- The spine of a 750 mm vertical lift: it holds two guide rails, a ball screw's bearing blocks and two limit switches true to each other.
- Datum: screw centreline, deck top, and the plane of the rails' feet.
- Rails: 15 mm wide, 930 long, 70 mm either side, starting 8 mm up; M4 screws 15 mm from the end, then every 60.
- Bearing blocks: their backs stand 1 mm proud of the rail plane. Each has M6 threads at ±25 mm and 5 mm dowels at ±37, at heights 48.8 and 906 mm.
- Limit switches: M8 x 1, 41 mm to the left, at heights 76.5 and 872.5.
- Two uprights behind, 30 mm wide, slots at ±105, 949 tall.
- A belt, 31 mm across its two runs, passes through on the centreline, 4 to 14 mm up.
- Thrust: 600 N peak, 24 mm in front of the lower block's back.
- 120 a year.

Rails that aren't parallel bind, so both must take their line from one piece. The plate is 10 mm aluminium, laser-cut to 240 x 937 mm, which covers both uprights to their outer edges.

Two seats, 18 mm wide and 1 deep, are milled in one set-up. The 15 mm rails are pushed against the seats' inner shoulders, 125 mm apart, so the cutter sets their spacing and not the screws' clearance. The bearing blocks bear on the untouched face, 1 mm higher. Reamed 5.03 mm holes take their dowels, because 6.6 mm screw holes alone would let the screw stand askew.

Three windows of 90 x 230 mm take 1.7 kg out of 6.1. They leave 17.5 mm between window and rail seat, and solid bands where blocks and switches sit. A notch 48 mm wide and 24 high at the foot passes the belt.

The thrust's moment, 600 N x 24 mm = 14 N m, goes through the solid lower band to the uprights.

The part in CadQuery (millimetres):

```python
"""Backing plate.

Its origin lies in the plane of the rails' feet, in line with the screw, at the plate's foot: 6 above the deck top.
The height constants (..._Z, ..._TOP) count from the floor, where the deck top is at 262.
The rails' side is +y; the uprights stand on the -y side.
"""

import cadquery as cq

STROKE = 750  # of each lift stage
SPINE_X = 105
BACKING_W, BACKING_T, BACKING_Z, BACKING_TOP, BACKING_FACE = 240, 10, 268, 1205, 1
RAIL_X, RAIL_Z, RAIL_L, RAIL_PITCH, RAIL_W, RAIL_SEAT = 70, 270, 930, 60, 15, 18
RAIL_DATUM = RAIL_X - RAIL_W / 2  # each rail is pushed against the inner shoulder of its seat
SHOULDER_Z = 321
THREAD_L = 840
HOUSING_H = 20
CAP_GAP = 0.2
FIXED_Z, FLOAT_Z = SHOULDER_Z - HOUSING_H - CAP_GAP, SHOULDER_Z + THREAD_L - 3
BAR_H, BAR_Z = 159, 282
LIMIT_X = 41
LIMIT_OFF = 1
FLAG_H = 44
MOTOR_Z = 292
TUNNEL_W = 40
CLEAR = {3: 3.4, 4: 4.5, 5: 5.5, 6: 6.6, 8: 9}
DOWEL_FIT = 5.03
BOTH = (-1, 1)

# hole places as (x, height above the floor)
FLAG_Z = BAR_Z + BAR_H / 2
LIMITS = [(LIMIT_X, FLAG_Z + z) for z in (-FLAG_H / 2 - LIMIT_OFF, FLAG_H / 2 + STROKE + LIMIT_OFF)]
BACKING_SCREWS = [(s * SPINE_X, z) for s in BOTH for z in range(290, 1200, 295)]
RAIL_SCREWS = [(s * RAIL_X, z) for s in BOTH for z in range(RAIL_Z + 15, RAIL_Z + RAIL_L, RAIL_PITCH)]
HOUSING_SCREWS = [(s * 25, z + HOUSING_H / 2) for z in (FIXED_Z, FLOAT_Z) for s in BOTH]
DOWELS = [(s * 37, z + HOUSING_H / 2) for z in (FIXED_Z, FLOAT_Z) for s in BOTH]


def face_plane(z):
    """The plate's rail-side face, seen from the uprights, with its origin at height z."""
    return cq.Workplane("XZ", origin=(0, BACKING_FACE, z))


def holes(places, d):
    return face_plane(-BACKING_Z).pushPoints(places).circle(d / 2).extrude(BACKING_T)


def make_backing_plate():
    height = BACKING_TOP - BACKING_Z
    plate = face_plane(height / 2).rect(BACKING_W, height).extrude(BACKING_T).edges("|Y").fillet(5)
    tunnel = (  # passes the belt
        face_plane(0)
        .rect(TUNNEL_W + 8, 2 * (MOTOR_Z - BACKING_Z))
        .extrude(BACKING_T)
        .edges("|Y")
        .fillet(5)
    )
    windows = (
        face_plane(height / 2)
        .rarray(1, 260, 1, 3)
        .rect(90, 230)
        .extrude(BACKING_T)
        .edges("|Y")
        .fillet(15)
    )
    rail_seats = (
        face_plane(height / 2)
        .pushPoints([(s * (RAIL_DATUM + RAIL_SEAT / 2), 0) for s in BOTH])
        .rect(RAIL_SEAT, height)
        .extrude(BACKING_FACE)
    )
    return (
        plate.cut(tunnel)
        .cut(windows)
        .cut(rail_seats)
        .cut(holes(BACKING_SCREWS, CLEAR[5]))
        .cut(holes(HOUSING_SCREWS, CLEAR[6]))
        .cut(holes(RAIL_SCREWS, 4))
        .cut(holes(DOWELS, DOWEL_FIT))
        .cut(holes(LIMITS, 8))
    )


result = make_backing_plate()
```
